To tension a toothed belt in a robot's forearm, a small servo motor must shift 1.5 mm either way along the belt and then be fixed. Its 60 mm square flange hangs in a window, level with the forearm's outer face, and has a 50 mm spigot and four M4 threads on a 70 mm circle, on the diagonals. With the mean shaft position on that face as datum and X away from the driven pulley, the forearm has M5 threads at (49, ±24) and (-40, ±24). The motor weighs 1.5 kg and the belt pulls with about 100 N at peak; the pulley begins 15 mm above the face, and a cover leaves 61 mm toward +X and 41 mm to each side, with corners rounded to 23 mm. We make 200 robots a year.

Motor and forearm meet in one plane, so a flat plate bridges the window and carries the motor from above. I mill it from 6061-T6 flat bar.

It measures 104 x 68 mm, which reaches all four M5 threads and stays inside the cover with the motor at either end of its travel. Its corners have an 8 mm radius.

At 6 mm thick, plus up to 5 mm of screw head, it stays 4 mm below the pulley.

A 50 mm bore takes the motor's spigot and passes the shaft. Four 4.5 mm holes hold the motor from the pulley's side, so it comes out together with the plate. The forearm screws stand in slots, 5.5 mm wide and 3 mm longer than that, along the belt. This gives the 1.5 mm each way.

CAD program (CadQuery, mm):

```python
"""Motor plate."""

import cadquery as cq

LEAD_IN = 0.6
CLEARANCE = {3: 3.4, 4: 4.5, 5: 5.5, 6: 6.6, 8: 9, 10: 11, 12: 13.5}
BELT_TAKE_UP = 1.5
BEND_MOTOR_PCD, BEND_MOTOR_SPIGOT = 70, 50
MOTOR_PLATE_THICK = 6
MOTOR_PLATE_SCREWS = [(49, 24), (-40, 24), (-40, -24), (49, -24)]

plate = (
    cq.Workplane("XY")
    .center(4, 0)
    .rect(104, 68)
    .extrude(MOTOR_PLATE_THICK)
    .edges("|Z")
    .fillet(8)
)

# bore with a lead-in
plate = (
    plate.faces(">Z")
    .workplane(origin=(0, 0, 0))
    .hole(BEND_MOTOR_SPIGOT)
    .faces("<Z")
    .edges(cq.selectors.RadiusNthSelector(-1))
    .chamfer(LEAD_IN)
)

# motor screws
plate = (
    plate.faces(">Z")
    .workplane(origin=(0, 0, 0))
    .polarArray(BEND_MOTOR_PCD / 2, 45, 360, 4)
    .hole(CLEARANCE[4])
)

# slots for the belt's take-up
plate = (
    plate.faces(">Z")
    .workplane(origin=(0, 0, 0))
    .pushPoints(MOTOR_PLATE_SCREWS)
    .slot2D(2 * BELT_TAKE_UP + CLEARANCE[5], CLEARANCE[5])
    .cutThruAll()
)

result = plate
```
